The long side beams of a router bed end at thigh height beside a walkway. Design the cover for a beam end, so that nobody is hurt on the bracket and screws there.

The bracket is already fixed to the beam. It is a channel 215 mm wide outside and 319 mm high. Its two side flanges reach 33 mm forward of the bed's end face. Each flange has two M4 threads, 19 mm forward of that face, 101 and 186 mm above the bracket's lower edge. Screw heads on the bracket stand up to 10 mm forward of the end face.

The cover carries no load beyond knocks. It gets splashed, and it must come off with a hand tool. Three go on each machine, 600 a year.

A knock cover of this size is a job for thin sheet: 1.5 mm DC01, laser-cut, folded and powder coated against the splash.

The section is a shallow tray, 218 mm wide outside. Inside that is 215 mm, so its sides lie on the bracket's flanges. Four M4 screws enter from the sides, which leaves the front free of heads.

The front corners are cut off at 45 degrees over 14 mm, because a square edge at thigh height is what people walk into. Each side first runs straight to about 35 mm ahead of the bed's end face, so the bends stay clear of the 33 mm flanges. The front then lies 50 mm ahead of that face, well clear of the screw heads.

It is 327 mm high and so passes the bracket by 4 mm at top and bottom, hiding its edges. Top and bottom stay open, so four bends are all it needs.

The model, in FreeCAD:

```python
"""End cap. Forward is -y, from the bed's end face at y = 0; z = 0 is the cover's lower edge, 4 mm below the bracket's."""

import math
import FreeCAD as App
import Part
from FreeCAD import Vector

THIN = 1.5
CAP_W = 218
CAP_H = 327
CAP_DEPTH = 50
CAP_CHAMFER = 14
CAP_SCREW_Y, CAP_SCREW_ZS = -19, (105, 190)
CLEARANCE = {3: 3.4, 4: 4.5, 5: 5.5, 6: 6.6, 8: 9, 12: 13.5, 20: 22}


def mirrored(half):
    """The corners of a whole face, from left to right."""
    return [(-x, y) for x, y in half[::-1]] + half


def bends(shape, corners):
    """The upright edges at the corners."""
    middles = [Vector(x, y, CAP_H / 2) for x, y in corners]
    return [e for e in shape.Edges if any(e.CenterOfMass.distanceToPoint(p) < 0.01 for p in middles)]


# The sheet's outer and inner faces; the bends turn 45 degrees
shift = THIN * math.tan(math.radians(22.5))
half = [(CAP_W / 2 - CAP_CHAMFER, -CAP_DEPTH), (CAP_W / 2, CAP_CHAMFER - CAP_DEPTH), (CAP_W / 2, -1)]
inner_half = [
    (CAP_W / 2 - CAP_CHAMFER - shift, THIN - CAP_DEPTH),
    (CAP_W / 2 - THIN, CAP_CHAMFER - CAP_DEPTH + shift),
    (CAP_W / 2 - THIN, -1),
]
outer, inner = mirrored(half), mirrored(inner_half)

points = [Vector(x, y, 0) for x, y in outer + inner[::-1]]
cap = Part.Face(Part.makePolygon(points + points[:1])).extrude(Vector(0, 0, CAP_H))
cap = cap.makeFillet(2 * THIN, bends(cap, outer[1:-1]))
cap = cap.makeFillet(THIN, bends(cap, inner[1:-1]))

# Clearance holes for M4 screws, through both sides
for z in CAP_SCREW_ZS:
    cap = cap.cut(Part.makeCylinder(CLEARANCE[4] / 2, CAP_W + 2, Vector(-CAP_W / 2 - 1, CAP_SCREW_Y, z), Vector(1, 0, 0)))

result = cap
Part.show(result)
```
